Design the cover of the battery bay under a toy robot that may be dropped from 0.85 m with an 85 g pack lying against the cover; 60,000 are needed a year, only a tool may open it, and no loose piece may result. Measured from the centre of the bay's mouth (61 mm in x, 60 mm in y), the hull has a recess 64.2 x 63.2 mm and 2.4 mm deep, which runs out to x = 40.6 round a threaded M3 insert at (36, 0), which starts 1.1 mm deeper than the recess, behind a 6.8 mm hole with room for the clip; at x = -32, two openings 9 mm wide at y = ±23 lead over the hull's 1.8 mm floor into spaces 4.5 mm long and 3.2 mm high. The M3 screw has a waist 2.3 mm thick and 3.5 mm long under its head, which takes a 6 mm clip 0.6 mm thick.

The cover has to hold a pack in a drop, yet open with one tool and shed nothing. I mould it in ABS as a flat 2.4 mm plate that fills the recess with 0.3 mm of gap all round.

Two hooks, 8 mm wide and 1.6 mm thick, reach 3.5 mm past x = -32 and catch about 2.9 mm of the hull's floor, so one screw on the far side is enough. They sit 0.1 mm above that floor. Since they project beyond the plate's edge, the mould opens straight, without slides.

The screw hole is 3.2 mm: the thread passes, but the 6 mm clip does not. Plate and clip take 3.0 mm of the 3.5 mm waist, so the screw turns freely, and as it is undone the clip lifts the door off its seat. Three shallow grooves mark the outside.

The model, in FreeCAD:

```python
"""Battery door. Two hooks and one screw, which a clip keeps in the door; undone, the screw lifts the door off its seat.
It lies as in the robot: the centre of the bay's mouth is at x = 0, y = -25, the door's outside at z = 15, and the bay above it."""

import math
import FreeCAD as App
import Part
from FreeCAD import Vector

THIN = 1.8
HULL_BOTTOM = 15
BAY = (-30.5, -55, 30.5, 5)  # takes a 58 x 51 x 15 pack of four AA cells and its plug
DOOR_T = 2.4
DOOR_LEDGE = 1.5
DOOR_SCREW = (36, -25)
DOOR_HOOKS, HOOK_W, HOOK_L, HOOK_T = (-48, -2), 8, 3.5, 1.6  # two hooks reach over the hull's floor
CAPTIVE_D = 3


def outline(points, inset=0.0, z=0.0):
    """The closed wire through corners (x, y) or (x, y, radius), moved inward by inset."""
    if sum(a[0] * b[1] - a[1] * b[0] for a, b in zip(points, [*points[1:], points[0]])) < 0:
        points = points[::-1]
    spots, corners = [Vector(p[0], p[1], z) for p in points], []
    for k, p in enumerate(points):
        before, after = (spots[k] - spots[k - 1]).normalize(), (spots[(k + 1) % len(spots)] - spots[k]).normalize()
        turn = math.atan2(before.cross(after).z, before.dot(after))
        inward = Vector(-before.y - after.y, before.x + after.x, 0).normalize()
        tip = spots[k] + inward * (inset / math.cos(turn / 2))
        if len(p) > 2 and p[2]:
            r = max(p[2] - math.copysign(1, turn) * inset, 0.3)
            leg, rise = r * abs(math.tan(turn / 2)), math.copysign(r / math.cos(turn / 2) - r, turn)
            corners.append((tip - before * leg, tip + inward * rise, tip + after * leg))
        else:
            corners.append((tip,))
    edges = []
    for k, corner in enumerate(corners):
        if len(corner) > 1:
            edges.append(Part.Arc(*corner).toShape())
        edges.append(Part.LineSegment(corner[-1], corners[(k + 1) % len(corners)][0]).toShape())
    return Part.Wire(edges)


def door_outline():
    y0, x1, y1 = BAY[1] - DOOR_LEDGE, BAY[2] + DOOR_LEDGE, BAY[3] + DOOR_LEDGE
    x, y = DOOR_SCREW
    return [(-x1, y0, 2), (x1, y0, 2), (x1, y - 13), (x + 4.5, y - 6, 3), (x + 4.5, y + 6, 3), (x1, y + 13), (x1, y1, 2), (-x1, y1, 2)]


def slot(y, length, width, z):
    """The closed wire of a slot along x, centred on x = 0."""
    r = width / 2
    x = length / 2 - r
    return Part.Wire([
        Part.LineSegment(Vector(-x, y - r, z), Vector(x, y - r, z)).toShape(),
        Part.Arc(Vector(x, y - r, z), Vector(x + r, y, z), Vector(x, y + r, z)).toShape(),
        Part.LineSegment(Vector(x, y + r, z), Vector(-x, y + r, z)).toShape(),
        Part.Arc(Vector(-x, y + r, z), Vector(-x - r, y, z), Vector(-x, y - r, z)).toShape(),
    ])


DOOR_EDGE, HOOK_Z = BAY[0] - DOOR_LEDGE, HULL_BOTTOM + THIN + 0.1

door = Part.Face(outline(door_outline(), 0.2, HULL_BOTTOM)).extrude(Vector(0, 0, DOOR_T))
door = door.cut(Part.makeCylinder(CAPTIVE_D / 2 + 0.1, DOOR_T, Vector(*DOOR_SCREW, HULL_BOTTOM)))

hooks = []
for y in DOOR_HOOKS:
    x0, x1 = DOOR_EDGE - HOOK_L, DOOR_EDGE + 2.5
    y0, y1 = y - HOOK_W / 2, y + HOOK_W / 2
    profile = outline([(x0, y0, 1), (x1, y0, 1), (x1, y1, 1), (x0, y1, 1)], z=HOOK_Z)
    hooks.append(Part.Face(profile).extrude(Vector(0, 0, HOOK_T)))
door = door.fuse(hooks).removeSplitter()

slots = [Part.Face(slot(BAY[1] + 8 + dy, 16, 1.4, HULL_BOTTOM)).extrude(Vector(0, 0, 0.5)) for dy in (-3, 0, 3)]
door = door.cut(slots)

result = door
Part.show(result)
```
